- Job: keep a ball bearing, 5 x 16 x 5 mm, in its seat at the end of a lead screw in a bench instrument.
- Datum: the screw's axis. The bearing lies flush with the flat face of an aluminium support, which is 30 mm wide and reaches 12 mm above the axis and 17 mm below it.
- The face has two M3 threads, 11 mm to either side of the axis and level with it.
- The bearing's inner ring, 8.5 mm across, and a locknut of 8 mm across flats turn with the screw. The nut stands out past the face. Neither may be touched.
- Load: up to 120 N of screw thrust, pushing the bearing out of its seat.
- Dry indoor air; 1,200 a year.

The part only has to bridge two screws and lap the bearing's outer ring, so a flat plate does it. It is laser-cut from DC01 sheet and zinc-plated, with no bend.

The 13 mm hole laps the 16 mm ring by 1.5 mm all round and clears the nut's corners by nearly 2 mm. The outline is 30 x 20 mm, as wide as the support, with 4 mm corners.

Thickness follows from bending across the hole, where 20 - 13 = 7 mm of width is left. Each screw takes 60 N, about 6.4 mm from the centre of the ring's load on its half: 384 N mm. At 2 mm thick that gives 82 MPa, against a yield of at least 140 MPa. At 1.5 mm it would be 146 MPa.

CAD program (build123d, mm):

```python
"""Bearing retainer."""

from build123d import *

BEARING_CLEAR = 13
SUPPORT_W = 30
RETAINER_Y = 11
RETAINER_T, RETAINER_H = 2, 20
CLEAR = {3: 3.4, 4: 4.5}


def both(x, y):
    return [(x, -y), (x, y)]


with BuildPart() as retainer:
    with BuildSketch():
        RectangleRounded(RETAINER_H, SUPPORT_W, 4)
        Circle(BEARING_CLEAR / 2, mode=Mode.SUBTRACT)
        with Locations(*both(0, RETAINER_Y)):
            Circle(CLEAR[3] / 2, mode=Mode.SUBTRACT)
    extrude(amount=RETAINER_T)

result = retainer.part
```
